We need the long first bone of a robot thumb. From its base hinge, z runs along the bone and −y is the pad side.

At the base, a 2 mm pin carries two 2 × 6 × 3 bearings, outer faces at x = ±8, round a block 7.4 mm wide with an 11 mm hub; it swings −15° to 60°. At z = 52, two 3 × 10 × 4 bearings, outer faces at ±10, carry a tongue 9.4 mm wide with a 14 mm hub, which bends 0 to 80°.

Four 0.8 mm cords arrive, up to 76 N each. Two pass on to the outer joints and should hardly turn the base as they pull. One bends the base, from a mouth at y = −13, z = −12.6 with the thumb straight. One swings the whole thumb, from x = 14, y = −6.5, z = −19.

Two return springs fit inside, 4.5 × 23.5 mm for the base and 4.5 × 17.5 mm for the far joint, both changeable in place. Twenty a year.

The cords decide this shape. The two that pass through run in a tunnel whose line passes only 1.2 mm from the base hinge's centre. Over the swing their arm there still averages about 3 mm, against 13.5 mm for the cord that bends the base. At 76 N each of them closes the base with about 230 N mm, more than its return spring's 109 N mm at most, so they do turn it. In a grip the base's own cord must pull about 17 N less for each. When the base bends they bear on a bridge 5 mm wide and 1.8 mm thick. A sloping slot then lets them out to the pad side.

The cord that bends the base needs the opposite, a long arm. The pad side is therefore scooped out from z = 5 to a band at z = 34, and this cord spans the open space to the band. The swinging cord enters through a slanting hole in the +x flank. The band has four 1.4 mm holes side by side, one for each cord.

The two outer cords end inside the band. On the band's end face their 2.6 mm knots would stop the far joint at about 65°, short of its 80°. Each outer hole therefore meets a 2.6 mm cross hole for its knot, from the flank in to x = ±4.2, at y = −6.2, z = 41. The cord is drawn out at the flank, knotted and pulled back in. Between the +x cross hole and the next cord's hole, 0.8 mm of wall is left.

The base spring lies behind the hinge in a 4.8 mm bore that opens to the back. The other spring's bore slants 17° to the flank.

The bone is printed solid in PLA on its back, with the layers along its length. Seats and spring bores are drilled afterwards.

The model, in CadQuery:

```python
"""Thumb first link."""

import math
import cadquery as cq

SIDES = (1, -1)  # +x and -x
PLAY = 0.3  # between printed faces that move
LEAD_IN = 0.3
TIGHT = 0.05
CHEEK = 1
CORD_HOLE = 1.4
KNOT = 2.6
FINGER_BEARING = dict(outside=6, wide=3)  # 692ZZ
THUMB_BEARING = dict(outside=10, wide=4)  # 623ZZ
LONG_SPRING_D = 4.5
THUMB_SPRING_D = 4.5
# width over the bearings, hub radius, radius of a cord in its groove, range
KNUCKLE = dict(bearing=FINGER_BEARING, span=16, hub=4.6)
THUMB_JOINT = dict(bearing=THUMB_BEARING, span=20, hub=7, groove=5, sweep=80)
SEAT_OPEN, SLOT = 120, 2.2  # degrees of each bearing that show; the cords' slot
BLOCK_HUB = 5.5
PAD_START, SCOOP_Y = 11.5, -2.6
HOOD_SPRING_Y, HOOD_SPRING_Z, THUMB_SPRING_Y = 7, 4.5, 1.3
THUMB_SPRING_SLANT = 17  # the middle joint's spring goes in through the flank
THUMB_SPRING_MOUTH = 19.5  # from its seat to where its bore opens
LENGTH = 52
# rows: z, pad, back, width at the pad, width at the back
ROWS = [
    (-6, -9, 12.5, 15, 20),
    (4, -9, 12.5, 15.5, 20),
    (16, -9, 11.5, 16, 19),
    (30, -9, 9.6, 17.5, 18),
    (45, -9, 8.6, 20, 20),
    (60, -9, 8.6, 20, 20),
]
THUMB_BAND, THUMB_SCOOP_Y, THUMB_CORD_X, THUMB_CORD_Y = 34, -4, 5, -6.2
TIP_CORD_X = 2.7
THUMB_KNOT_X, THUMB_KNOT_Z = 4.2, 41  # inner end and height of the cross holes for the outer cords' knots
THUMB_TUNNEL_Y, THUMB_SLOT = -1.2, (12, 26)  # the long tendons keep close to the base axis as far as the slot
THUMB_SCOOP_Z, THUMB_BRIDGE = 5, 5  # where the scoop begins; width of the bridge that both long tendons bear on when the base is bent
THUMB_BACK_SLOTS = ((26, 3), (33, LONG_SPRING_D + PLAY))  # from where, and how wide: the spring's bore opens to the back without a feather edge
OPPOSE_EYE = ((9.6, 4, 5), (4.8, -4.6, 10.4))  # from the flank, beside the base axis, to the scoop


def block(xs, ys, zs):
    return cq.Workplane(origin=(min(xs), min(ys), min(zs))).box(
        abs(xs[1] - xs[0]), abs(ys[1] - ys[0]), abs(zs[1] - zs[0]), centered=False
    )


def peg(a, b, d):
    run = cq.Vector(b) - cq.Vector(a)
    return cq.Workplane(cq.Plane(a, normal=run)).circle(d / 2).extrude(run.Length)


def slab(points, xs, z=0):
    """Extrudes a (y, z) outline between two stations along X."""
    return (
        cq.Workplane("YZ", origin=(min(xs), 0, z))
        .polyline(points)
        .close()
        .extrude(abs(xs[1] - xs[0]))
    )


def bearing_of(angle, radius):
    """(y, z) at an angle from a link's direction toward its pad."""
    return -radius * math.sin(math.radians(angle)), radius * math.cos(math.radians(angle))


def fan(start, end, radius=30):
    return [(0, 0), *(bearing_of(start + (end - start) * k / 6, radius) for k in range(7))]


def tapered(rows, radius=1.8):
    """A link's skin: rounded trapezoids, blended along z."""
    wires = []
    for z, pad, back, a, b in rows:
        corners = [(-a / 2, pad), (a / 2, pad), (b / 2, back), (-b / 2, back)]
        wire = cq.Wire.makePolygon([cq.Vector(x, y, 0) for x, y in corners], close=True)
        wires.append(wire.fillet2D(radius, wire.Vertices()).moved(cq.Location((0, 0, z))))
    return cq.Workplane(obj=cq.Solid.makeLoft(wires))


def gap(joint):
    """Half the room between a fork's cheeks."""
    return joint["span"] / 2 - joint["bearing"]["wide"] - CHEEK


def bearing_seats(body, joint, window, z=0):
    """Each seat is open over the window, and hangs on a closed ring."""
    outside = joint["bearing"]["outside"]
    inner, outer = gap(joint) + CHEEK, joint["span"] / 2
    for side in SIDES:
        lead_in = cq.Solid.makeCone(
            outside / 2 + 2 * LEAD_IN,
            outside / 2 - LEAD_IN,
            3 * LEAD_IN,
            cq.Vector(side * (outer + LEAD_IN), 0, z),
            cq.Vector(-side, 0, 0),
        )
        body = (
            body.cut(slab(fan(window, window + SEAT_OPEN, joint["hub"] + 0.3), (side * inner, side * 15), z))
            .cut(peg((side * inner, 0, z), (side * 15, 0, z), outside - TIGHT))
            .cut(lead_in)
            .cut(peg((side * outer, 0, z), (side * 15, 0, z), outside + 2 * LEAD_IN))
        )
    return body.cut(peg((-15, 0, z), (15, 0, z), outside - 1.2))


def fork_end(body):
    """The far end: two cheeks whose seats are open toward the pad, and a shoulder behind against overextension."""
    joint = THUMB_JOINT
    closed = 90 + joint["sweep"] / 2 + 1
    swing = slab(fan(-92, closed), (-15, 15), LENGTH).cut(
        peg((-16, 0, LENGTH), (16, 0, LENGTH), 2 * joint["hub"])
    )
    body = body.cut(swing).cut(
        peg((-gap(joint), 0, LENGTH), (gap(joint), 0, LENGTH), 2 * (joint["hub"] + PLAY))
    )
    return bearing_seats(body, joint, closed - SEAT_OPEN, LENGTH)


def spring_bore(body):
    """The far joint's spring sits at the bore's end; the bore's mouth is in the link's flank."""
    seat_z = LENGTH - THUMB_JOINT["hub"] - 2.2
    seat = (0, THUMB_SPRING_Y, seat_z)
    d = THUMB_SPRING_D + PLAY
    tools = (
        peg((0, 0, 0), (0, 0, seat_z + 1), d),
        block((0, 10), (-d / 2, d / 2), (THUMB_SPRING_MOUTH, seat_z - 6)),  # no feather edge at the flank
        peg((0, 0, 1), (0, 0, -0.6), CORD_HOLE),
    )
    for tool in tools:
        body = body.cut(tool.rotate((0, 0, 0), (0, 1, 0), 180 + THUMB_SPRING_SLANT).translate(seat))
    # the far joint's return cord meets its groove
    return body.cut(peg(seat, (0, THUMB_JOINT["groove"], LENGTH - 1), CORD_HOLE))


def eye(a, b, d):
    """A cord's way between two faces, run out beyond both."""
    a, b = cq.Vector(a), cq.Vector(b)
    beyond = (b - a).normalized() * 1.5
    return peg(a - beyond, b + beyond, d)


def make_thumb_first_link():
    body = fork_end(tapered(ROWS))

    # the knuckle end: a fork under a hood
    swing = (
        slab(fan(45, 281), (-15, 15))
        .union(slab([(SCOOP_Y, 0), (SCOOP_Y, PAD_START - 2), (-12, PAD_START + 3), (-12, 0)], (-15, 15)))
        .cut(peg((-16, 0, 0), (16, 0, 0), 2 * KNUCKLE["hub"]))
    )
    body = body.cut(swing).cut(peg((-gap(KNUCKLE), 0, 0), (gap(KNUCKLE), 0, 0), 2 * (BLOCK_HUB + PLAY)))
    body = bearing_seats(body, KNUCKLE, 45)
    body = body.cut(
        # it runs out as a slot in the back
        peg((0, HOOD_SPRING_Y, HOOD_SPRING_Z), (0, HOOD_SPRING_Y, HOOD_SPRING_Z + LENGTH), LONG_SPRING_D + PLAY)
    ).cut(peg((0, HOOD_SPRING_Y, 0), (0, HOOD_SPRING_Y, HOOD_SPRING_Z + 1), CORD_HOLE))
    body = spring_bore(body)

    # its cords lie open as far as a band
    scoop = [
        (THUMB_SCOOP_Y, THUMB_SCOOP_Z),
        (THUMB_SCOOP_Y, THUMB_BAND),
        (-12, THUMB_BAND + 2),
        (-12, THUMB_SCOOP_Z),
    ]
    body = body.cut(slab(scoop, (-15, 15))).union(
        block(
            (-THUMB_BRIDGE / 2, THUMB_BRIDGE / 2),
            (THUMB_SCOOP_Y, SCOOP_Y),
            (THUMB_SCOOP_Z + PLAY, THUMB_SLOT[0]),
        )
    )
    for x in (0, TIP_CORD_X, THUMB_CORD_X, -THUMB_CORD_X):
        body = body.cut(peg((x, THUMB_CORD_Y, THUMB_BAND - 1), (x, THUMB_CORD_Y, LENGTH), CORD_HOLE))
    for side in SIDES:  # the outer cords' knots lie inside the band, clear of the far joint
        body = body.cut(
            peg((side * THUMB_KNOT_X, THUMB_CORD_Y, THUMB_KNOT_Z), (side * 12, THUMB_CORD_Y, THUMB_KNOT_Z), KNOT)
        )

    slot = [
        (THUMB_TUNNEL_Y + 1.2, THUMB_SLOT[0]),
        (THUMB_TUNNEL_Y + 1.2, THUMB_SLOT[0] + 3),
        (THUMB_SCOOP_Y - 0.5, THUMB_SLOT[1]),
        (THUMB_SCOOP_Y - 0.5, THUMB_SLOT[0]),
    ]
    body = (
        body.cut(peg((0, THUMB_TUNNEL_Y, 4), (0, THUMB_TUNNEL_Y, THUMB_SLOT[0] + 1), SLOT - 0.2))
        .cut(slab(slot, (-2, 2)))
        .cut(eye(*OPPOSE_EYE, CORD_HOLE))
    )
    for z, wide in THUMB_BACK_SLOTS:
        body = body.cut(block((-wide / 2, wide / 2), (HOOD_SPRING_Y, 15), (z, LENGTH)))
    return body


result = make_thumb_first_link()
```
